A hydraulic pump has two rotors on one shaft, driven by a coupling. Positions x run from the pump's mounting face toward the rear.

1. Coupling: hub bore 25.4 mm, 40 long; square key 6.35 x 41.3 with round ends. The shaft starts at x = -56.
2. Lip seal for 35 mm, at x = -8.5 to -1.5.
3. Ball bearing, bore 35, at x = 2 to 19, pushed on from the rear. It locates the shaft both ways, with a 1.5 mm circlip behind it.
4. Front rotor at x = 93 to 138, 28 teeth; rear rotor at 222 to 249, 20 teeth. Both are involute, module 1, 20°, profile shift 0.5, and slide on from the rear.
5. Bush, bore 25.00, at x = 143 to 163.
6. Torque: 410 N m at the coupling, of which 90 N m reaches the rear rotor. Radial oil forces cancel. Up to 1,500 rpm, in oil.

Everything behind the seal goes on from the rear, so the diameters step down that way from one 43 mm collar: 35 for the bearing, 31, 24.94 in the bush, and 23.

The coupling sets the highest nominal shear: 410 N m on 25.4 mm gives 127 MPa. That calls for 42CrMo4, quenched and tempered. It is turned, the splines are hobbed, then splines and journals are induction hardened, and the journals and the splines' tips ground.

Before each spline a neck lets the hob run out: 26 mm across in front, just under the teeth's 26.5 mm root, and 18 mm at the rear. The front neck carries the full torque at 119 MPa. The teeth are ground to 30 and 22 mm across.

The keyed end meets a 35 mm collar in an R1.5 fillet, which leaves 40 mm for the hub. The keyseat is closed, 0.02 mm tight, and runs into the collar, so the key's straight flanks reach right up to it.

The part in build123d (millimetres):

```python
"""Shaft."""

from math import acos, cos, degrees, pi, radians, sin, tan
from types import SimpleNamespace
from build123d import *

FRONT = SimpleNamespace(
    face=93, hand=1, d=114.25, width=45, minor=40.5, major=45, window=[(12, 0, 2.2), (0, 5.5, 17)],  # cam ring
    inlet_t=25, outlet_l=48.4, rim=20, gallery_r=52, hub_d=72.15, gallery=13, bore=32, port_r=37.5, feed_w=3,  # plates
    teeth=28, slot=2.5, root_r=25.5, feed_r=33.5, hole=4, balance=3, side_play=0.05,  # rotor
    vane_h=14.5, notch_w=10, notch_h=7, insert_h=8.6, slot_play=0.03,  # vanes
    bolt_r=51, screw=5, screw_l=70, tap_drill=4.2, sink_d=9.5, sink=8, pin=6, pin_l=85, hub_ring=67, joint_ring=120)
REAR = SimpleNamespace(
    face=249, hand=-1, d=82.6, width=27, minor=29, major=32, window=[(7, 0, 1.6), (0, 3.2, 9)],
    inlet_t=18, outlet_l=36.8, rim=14, gallery_r=36, hub_d=47.15, gallery=7, bore=24, port_r=27.5, feed_w=2,
    teeth=20, slot=2, root_r=18, feed_r=24, hole=3, balance=2, side_play=0.03,
    vane_h=10.5, notch_w=7, notch_h=5, insert_h=6.2, slot_play=0.025,
    bolt_r=36.5, screw=4, screw_l=45, tap_drill=3.3, sink_d=7.5, sink=6, pin=4, pin_l=55, hub_ring=42, joint_ring=102)
BUSH = SimpleNamespace(d=25, outside=28, length=20, grip=0.07, drain_r=18.5, recess=2)  # d and outside once pressed in
SHAFT_D, SHAFT_OUT = 25.4, 56  # keyed end: diameter and key to SAE J744 25-1, length as for the C flange
KEY_W, KEY_L, KEY_FLOOR, KEY_GRIP = 6.35, 41.3, 9.1, 0.02  # 1/4 x 1 5/8 in, in a closed seat to ANSI B17.1
COLLAR_X, COLLAR_R, LEAD_L, LEAD_H = -14.5, 1.5, 1.5, 0.9
KEY_X = COLLAR_X - (KEY_L - KEY_W) / 2  # its straight flanks run right up to the collar
SEAL = SimpleNamespace(x=-8.5, d=35, outside=62, grip=0.3, width=7)  # ISO 6194
WASHER = SimpleNamespace(x=-1, d=56, outside=71.8, width=3)  # DIN 988
BEARING = SimpleNamespace(x=2, d=35, outside=72, width=17)  # 6207
CLIP_X = BEARING.x + BEARING.width
CLIP_W = 1.6
CIRCLIP_D = 33
MODULE = 1
FLANK_ANGLE = 20
SHIFT = 0.5
SHAFT_TEETH, HUB_TEETH = (SHIFT - 1.25, SHIFT + 0.5), (SHIFT - 0.75, SHIFT + 0.6)  # inner and outer end of the flanks, in modules from the pitch circle
BUSH_END, JOURNAL_D = 166, BUSH.d - 0.06
CENTRE_D = 7
CENTRE_DEPTH = CENTRE_D / 2 / tan(radians(30))
SHAFT_STEPS = [(COLLAR_X, SHAFT_D), (WASHER.x, SEAL.d), (BEARING.x, 43), (24, BEARING.d + 0.01),  # end and diameter of each step
               (139, MODULE * (FRONT.teeth + 2 + 2 * SHIFT)), (BUSH_END, JOURNAL_D), (250, MODULE * (REAR.teeth + 2 + 2 * SHIFT))]
SHAFT_NECKS, NECK_RAMP = [(70, 92, 26), (199, 221, 18)], 5  # run-outs for the hob: from, to, diameter
LOW = (Align.CENTER, Align.CENTER, Align.MIN)


def polar(r, angle):
    return r * cos(radians(angle)), r * sin(radians(angle))


def outline(corners, plane=Plane.XY):
    """A sketch through corners (u, v), each rounded if it has a radius as well."""
    points, ends = [Vector(c[:2]) for c in corners], []
    with BuildSketch(plane) as sketch:
        with BuildLine():
            for i, (corner, at) in enumerate(zip(corners, points)):
                back, on = (points[i - 1] - at).normalized(), (points[(i + 1) % len(points)] - at).normalized()
                cut = corner[2] / tan(acos(back.dot(on)) / 2) if len(corner) > 2 else 0
                ends.append((at + back * cut, at + on * cut))
                if cut:
                    TangentArc(*ends[-1], tangent=-back)
            for a, b in zip(ends, ends[1:] + ends[:1]):
                Line(a[1], b[0])
        make_face()
    return sketch.sketch


def across(x, way=1):
    """The plane across the shaft at x, facing rearward or forward."""
    return Plane((x, 0, 0), x_dir=(0, 0, 1), z_dir=(way, 0, 0))


def spline_radii(teeth, form):
    return [MODULE * (teeth / 2 + height) for height in form]


def spline_flanks(teeth, play=0.0):
    """The involute flanks, in order round the spline; a hub's stand off by its play."""
    pitch, tooth = MODULE * teeth / 2, MODULE * (pi / 2 + 2 * SHIFT * tan(radians(FLANK_ANGLE)))
    root, tip = spline_radii(teeth, HUB_TEETH if play else SHAFT_TEETH)

    def involute(r):
        angle = acos(min(pitch * cos(radians(FLANK_ANGLE)) / r, 1))
        return tan(angle) - angle
    radii = root, (root + tip) / 2, tip
    halves = [(r, degrees((tooth + play) / (2 * pitch) + involute(pitch) - involute(r))) for r in radii]
    return [[polar(r, 360 * i / teeth + side * half) for r, half in halves[::-side]] for i in range(teeth) for side in (-1, 1)]


def spline_section(teeth, play=0.0):
    """A hub's roots are fully round, since the oil bends the rotor oval twice a turn."""
    flanks = spline_flanks(teeth, play)
    with BuildSketch() as section:
        with BuildLine():
            for i, (flank, following) in enumerate(zip(flanks, flanks[1:] + flanks[:1])):
                side = ThreePointArc(*flank)
                if play and i % 2 == 0:
                    TangentArc(flank[-1], following[0], tangent=side % 1)
                else:
                    Line(flank[-1], following[0])
        make_face()
    return section.sketch


def shaft_profile():
    """(x, r) from the drive end; each step is chamfered at the end that faces away from the bearing's collar, and the keyed end has a fillet."""
    points, start = [], -SHAFT_OUT
    for end, d in SHAFT_STEPS:
        r = d / 2
        points += [(start, r - LEAD_H), (start + LEAD_L, r), (end, r)] if end <= BEARING.x else [(start, r), (end - LEAD_L, r), (end, r - LEAD_H)]
        start = end
    points.remove((BUSH_END, JOURNAL_D / 2 - LEAD_H))  # the bush journal's lead-in runs right down to the tail
    return [(*point, COLLAR_R) if point == (COLLAR_X, SHAFT_D / 2) else point for point in points]


def flat_ring(d, outside, width):
    with BuildPart() as ring:
        Cylinder(outside / 2, width, align=LOW)
        Hole(d / 2)
    return ring.part


tail = SHAFT_STEPS[-1][0]
with BuildPart() as shaft:
    revolve(outline([(CENTRE_DEPTH - SHAFT_OUT, 0), (-SHAFT_OUT, CENTRE_D / 2), *shaft_profile(), (tail, CENTRE_D / 2), (tail - CENTRE_DEPTH, 0)]), Axis.X)
    for c, (start, end, d) in zip((FRONT, REAR), SHAFT_NECKS):
        blank = MODULE * (c.teeth / 2 + 1 + SHIFT)
        revolve(outline([(start, blank), (start + NECK_RAMP, d / 2, 2), (end - NECK_RAMP, d / 2, 2), (end, blank)]), Axis.X, mode=Mode.SUBTRACT)
        with BuildSketch(across(end - NECK_RAMP)):
            Circle(blank + 1)
            add(spline_section(c.teeth), mode=Mode.SUBTRACT)
        extrude(amount=NECK_RAMP + c.width + 3, mode=Mode.SUBTRACT)
    with Locations(across(CLIP_X)):
        add(flat_ring(CIRCLIP_D, BEARING.d + 1, CLIP_W), mode=Mode.SUBTRACT)
    with BuildSketch(Plane.XY.offset(KEY_FLOOR)):
        SlotCenterPoint((KEY_X, 0), (COLLAR_X, 0), KEY_W - KEY_GRIP)
    extrude(amount=SEAL.d / 2 - KEY_FLOOR + 1, mode=Mode.SUBTRACT)

result = shaft.part
```
